Job: the flat side of a beam's end cap. It closes the side of the rounded nose and holds the cap on the beam. Two per cap, 600 a year.

Datum: the beam's end face, at mid-height.
- Nose: 1.5 mm sheet, 48 mm high outside. It runs straight for 16 mm out from the end face, then in a half circle of 24 mm radius to 40 mm. It is 110.5 mm wide, and your piece closes its edge without a gap.
- Beam: painted tube, 110 mm wide and 48 mm high. In each side are two M4 threads, 9 mm in from the end face, 12 mm above and below the middle.
- Beacon: on one cheek of each beam its bracket, 4 mm steel, lies flat on the outside under the same two screws.

The cap must slip over the painted beam by hand and come off again for access to the leads inside. No load but knocks and, on that one cheek, the beacon with its bracket, under 0.3 kg; dry indoor air.

One flat laser-cut piece does it, in 1.5 mm DC01 like the nose, so the two weld evenly and can be ground flush. Its front follows the nose's outside: 48 mm high, with a 24 mm radius, ending at 40 mm.

Behind the end face it laps 18 mm over the beam, which puts the screws in the middle of the lap, 9 mm from its edge. The holes are 4.5 mm for M4. With the cheeks 110.5 mm apart there is 0.25 mm on each side for the coats, and the sheet is thin enough for the screws to draw it in.

Two more 4.5 mm holes lie in the front part. Both faces are alike, so the same piece turned over serves the other side. Powder coat goes on after welding.

The model, in CadQuery:

```python
"""Cap cheek."""

import cadquery as cq

CLEARANCE = {2.5: 2.9, 3: 3.4, 4: 4.5, 5: 5.5, 6: 6.6}
TRAY_T = 1.5
TUBE_H = 50
SKIM = 2  # faced off the top of the beam's tube
BEAM_H = TUBE_H - SKIM
CAP_OUT, CAP_LAP = 40, 18
CAP_SCREWS = [(9, -12), (9, 12)]
CAP_SPARE_HOLES = [(-7, 12), (-25, 12)]


cheek = (
    cq.Workplane("XZ")
    .moveTo(CAP_LAP, -BEAM_H / 2)
    .lineTo(BEAM_H / 2 - CAP_OUT, -BEAM_H / 2)
    .threePointArc((-CAP_OUT, 0), (BEAM_H / 2 - CAP_OUT, BEAM_H / 2))
    .lineTo(CAP_LAP, BEAM_H / 2)
    .close()
    .pushPoints(CAP_SCREWS + CAP_SPARE_HOLES)
    .circle(CLEARANCE[4] / 2)
    .extrude(TRAY_T / 2, both=True)
)

result = cheek
```
